A round camera housing, 180 mm in diameter and 7 kg in air, must sit on the flat 90 mm disc of an adjustable joint without anything piercing its pressure wall. The disc's face is parallel to the housing's axis and 112 mm from it; it has a central pilot 12 mm across and 4 mm long, and three M6 screws 120° apart on a 37 mm radius, one of them straight below the pilot. Two webbing bands, 22 mm wide and 1.5 mm thick, go round the housing 21 mm above and 27 mm below the pilot, a blind seat 6 mm wide and 2 mm deep in the wall faces the pilot, and the housing must return to the same height and turn after service; it works in sea water, and nine are needed a year.

Flat on one side and hollow on the other, with curved tunnels between: that is awkward to mill and easy to print, so I choose PA12. It also keeps the disc's metal off the housing's finish.

The block is 116 mm high and 92 mm wide, a little larger than the disc. Its hollow has the housing's own diameter, and 22 mm of nylon remains at the middle.

The bands run through tunnels 23 mm wide and 2.5 mm high, so they pull the block against the housing and can't slip off it. A 5.6 mm peg, 1.8 mm long, enters the blind seat and sets height and turn without bottoming.

A 12.4 mm bore takes the pilot. The screws go into flanged M6 inserts, whose flanges bear on the disc. On deck the housing's weight makes 69 × 0.112 = 7.7 N m at the disc, less than 200 N on any insert.

CAD program (CadQuery, mm):

```python
"""Pod saddle. z runs up the housing's axis, with 0 at the housing's top; the disc's face lies at x = -112, its pilot at z = -108."""

from math import cos, radians, sin, sqrt
import cadquery as cq

PILOT_D = 12
PILOT_H = 4
SLOT_R = 37
SLOTS = (0, 120, 240)
RING_Z = 33
POD_D = 180
POD_H = 192
POD_AHEAD, POD_ABOVE = 145, 108  # the disc's face is POD_AHEAD - RING_Z from the housing's axis, the pilot POD_ABOVE below its top
STRAP_W, STRAP_T, STRAPS_Z, STRAP_BACK, STRAP_BACK_R = 22, 1.5, (-87, -135), 37, 60
POD_SADDLE_W, POD_SADDLE_H = 92, 116
PEG_D, PEG_DEEP = 6, 2  # the saddle's peg sets the pod's height and turn
INSERT_HOLE = 8
INSERT_L = 10
INSERT_FLANGE = 12


def insert_hole(places):
    """For a flanged insert, melted in flush: what is screwed on bears on the flange, so tightening can't draw it out."""
    return places.cboreHole(INSERT_HOLE, INSERT_FLANGE, 1, INSERT_L + 1)


def polar(r, angle):
    return r * cos(radians(angle)), r * sin(radians(angle))


def slot_screws(first):
    return [polar(SLOT_R, first + a) for a in SLOTS]


def strap_loop(out):
    """The line of a strap, round the pod and the saddle's bridge, grown by out."""
    c = (POD_D / 2 - STRAP_BACK_R) / STRAP_BACK
    s, big, small = sqrt(1 - c * c), POD_D / 2 + out, STRAP_BACK_R + out
    return (
        cq.Workplane("XY")
        .moveTo(-big * c, -big * s)
        .threePointArc((big, 0), (-big * c, big * s))
        .lineTo(-STRAP_BACK - small * c, small * s)
        .threePointArc((-STRAP_BACK - small, 0), (-STRAP_BACK - small * c, -small * s))
        .close()
    )


SADDLE_BACK = cq.Plane(origin=(RING_Z - POD_AHEAD, 0, -POD_ABOVE), xDir=(0, 0, -1), normal=(-1, 0, 0))  # where the swivel clamp's disc lies


def make_pod_saddle():
    saddle = (
        cq.Workplane(SADDLE_BACK)
        .rect(POD_SADDLE_H, POD_SADDLE_W)
        .extrude(-40)
        .edges("|X")
        .fillet(8)
        .cut(cq.Workplane("XY").circle(POD_D / 2).extrude(-POD_H))
    )
    peg = (
        cq.Workplane("YZ", origin=(-POD_D / 2 - 1, 0, -POD_ABOVE))
        .circle((PEG_D - 0.4) / 2)
        .extrude(1 + PEG_DEEP - 0.2)
    )
    saddle = saddle.union(peg)

    half = STRAP_W / 2 + 0.5
    web = strap_loop(0).extrude(half, both=True).intersect(cq.Workplane("XY").box(2 * POD_D, 72, 4 * half))
    tunnel = strap_loop(STRAP_T + 1).extrude(half, both=True).cut(web)
    for z in STRAPS_Z:  # a tunnel for each strap
        saddle = saddle.cut(tunnel.translate((0, 0, z)))

    saddle = (
        saddle.copyWorkplane(cq.Workplane(SADDLE_BACK))
        .pushPoints([(0, 0)])
        .hole(PILOT_D + 0.4, PILOT_H + 0.5)
    )
    return insert_hole(saddle.copyWorkplane(cq.Workplane(SADDLE_BACK)).pushPoints(slot_screws(0)))


result = make_pod_saddle()
```
